A turning wire spool on a welding robot, 300 mm across and 100 mm wide, needs a guard that keeps fingers and spatter off while the operator sees how much wire is left and changes spools from the open side. It sits between a flat arm and the axle's 70 mm collar, where four M6 screws on a 48 mm circle pass through steel sleeves 10 mm across and 4 mm long that hold the gap open, and an O-ring in the collar presses it on the arm. From the arm's face the spool occupies 19 to 119 mm, and the 1.2 mm wire leaves on a slant through the guard's side 69 mm out, 47° round from the arm's outer end, where at the inner face it strays up to 12 mm either way along the axle and 8 mm round the side; we need 300 a year.

Seeing the wire and surviving knocks point to clear polycarbonate. At a few hundred a year a dish drawn hot over one raised tool is far cheaper than a moulding.

The dish is 118 mm deep, so it covers practically the spool's whole width. Its side opens from 328 mm at the floor to 344 mm at the rim, which lets it off the tool and leaves about 12 mm round the spool at its tightest. An 18 mm radius joins side and floor, where a sharp corner would thin the sheet.

A 6 mm sheet ends at about 3.3 mm on average, but the floor meets the tool first, chills there and stays thicker, while the side thins. So the floor is milled inside to 3.3 mm over a 74 mm circle, which takes the axle's collar. That is less than the 4 mm sleeves, so the screws clamp steel and the plastic is held only by the O-ring; it can't crack or creep under the heads. The sleeves pass through 10.5 mm holes. The hole in the side is 36 mm across for the wandering wire. At its farthest this runs √(12² + 8²) = 14.4 mm from the hole's middle, or 15 mm with half its own thickness. It would rub on the edge of a 25 mm hole by 2.5 mm; 36 mm leaves 3 mm.

The model, in build123d:

```python
"""Spool guard."""

import math
from typing import NamedTuple
from build123d import *

Z = Vector(0, 0, 1)
PITCH = {3: 0.5, 4: 0.7, 5: 0.8, 6: 1, 8: 1.25, 10: 1.5, 12: 1.75}
TAP_DRILL = {3: 2.5, 4: 3.3, 5: 4.2, 6: 5, 8: 6.8, 10: 8.5, 12: 10.2}
POINT = 0.5 / math.tan(math.radians(70))  # length of a 140 degree drill point, in diameters
LEAD_IN = 0.8


def polar(r, angle, centre=(0, 0)):
    return centre[0] + r * math.cos(math.radians(angle)), centre[1] + r * math.sin(math.radians(angle))


def bolt_circle(d, count, start=0, centre=(0, 0)):
    return [polar(d / 2, start + 360 * k / count, centre) for k in range(count)]


def across(way, level):
    """The plane square to an axis; its sketch coordinates are the other two axes in their order."""
    return Plane.YZ.offset(level) if way.X else Plane.XZ.offset(-level) if way.Y else Plane.XY.offset(level)


def spots(way, level, points):
    return [across(way, level).from_local_coords(p) for p in points]


def outline(points, r=0):
    """A polygon with round corners; a third number gives a corner its own radius."""
    flat = [Vector(p[:2]) for p in points]
    turns = []
    for a, b, c, p in zip(flat[-1:] + flat, flat, flat[1:] + flat[:1], points):
        back, on, radius = (a - b).normalized(), (c - b).normalized(), p[2] if len(p) > 2 else r
        half = math.radians(back.get_angle(on)) / 2
        run = radius / math.tan(half)
        turns.append((b + back * run, b + (back + on).normalized() * radius * (1 / math.sin(half) - 1), b + on * run) if run > 1e-3 else (b,))
    edges = [Edge.make_three_point_arc(*turn) for turn in turns if len(turn) > 1]
    edges += [Edge.make_line(a[-1], b[0]) for a, b in zip(turns, turns[1:] + turns[:1]) if (a[-1] - b[0]).length > 1e-4]
    with BuildSketch() as sketch:
        add(Face(Wire(edges)))
    return sketch.face()


def spin(profile, mode=Mode.ADD):
    """Revolves a profile of (radius, z) about z."""
    revolve(Plane.XZ * outline(profile), Axis.Z, mode=mode)


class Holes(NamedTuple):
    """Holes of one size. way points out of the face; above is how far over that face the tool still cuts."""

    kind: str  # drill, tap, ream, pin (reamed to its floor in a jig), sink (flat drill), bore (milled), seat (finish bored, with a lead-in)
    way: Vector
    at: list
    d: float
    depth: float
    above: float = 0

    @property
    def pilot(self):
        """Diameter and depth of the drill that goes ahead."""
        if self.kind == "tap":
            return TAP_DRILL[self.d], self.depth + 2 * PITCH[self.d]
        return (round(self.d - 0.2, 1), self.depth + (self.kind == "ream")) if self.kind in ("ream", "pin") else (self.d, self.depth)

    def profile(self):
        r, (d, deep) = self.d / 2, self.pilot
        mouth = [(r, self.above)]
        if self.kind == "seat":
            mouth = [(r, -LEAD_IN), (r + LEAD_IN, 0)]
        if self.kind in ("pin", "sink", "bore", "seat"):
            return [(0, -self.depth), (r, -self.depth), *mouth, (0, mouth[-1][1])]
        step = [(d / 2, -self.depth), (r, -self.depth)] if d < self.d else []
        return [(0, -deep - POINT * d), (d / 2, -deep), *step, *mouth, (0, self.above)]


def holes(kind, way, level, at, d, depth, above=0):
    return Holes(kind, way, spots(way, level, at), d, depth, above)


def round_about(way, level, r, angle, centre=(0, 0)):
    """A place on a round face about an axis, and the way out of it."""
    middle, place = spots(way, level, [centre, polar(r, angle, centre)])
    return place, (place - middle).normalized()


def machine(features):
    """Cuts bores and holes from the part that is being built."""
    tools = [(h, revolve(Plane.XZ * outline(h.profile()), Axis.Z, mode=Mode.PRIVATE).solid()) for h in features]
    if tools:
        add([Location(Plane(p, z_dir=h.way)) * tool for h, tool in tools for p in h.at], mode=Mode.SUBTRACT)


GUARD_R, GUARD_DEPTH = 172, 118
GUARD_WALL = 3.3  # what a 6 mm sheet averages once drawn; the floor is milled to it under the collar
LIMITER = (10, 4)
AXLE_SCREWS = bolt_circle(48, 4, 45)
LINER_AT = (122, 69)
WIRE_HOLE = round_about(Z, LINER_AT[1], GUARD_R - 2, 47)
GUARD_JIG = [holes("drill", -Z, 0, AXLE_SCREWS, LIMITER[0] + 0.5, GUARD_WALL + 0.5, 0.5), Holes("drill", WIRE_HOLE[1], [WIRE_HOLE[0]], 36, 10)]


def guard_side(less, depth):
    return [(0, less), (GUARD_R - 8 - less, less, 18 - less), (GUARD_R - 8 - less + 8 * (depth - less) / (GUARD_DEPTH - less), depth)]


with BuildPart() as guard:
    spin(guard_side(0, GUARD_DEPTH) + guard_side(GUARD_WALL, GUARD_DEPTH)[::-1])
    machine(GUARD_JIG)

result = guard.part
```
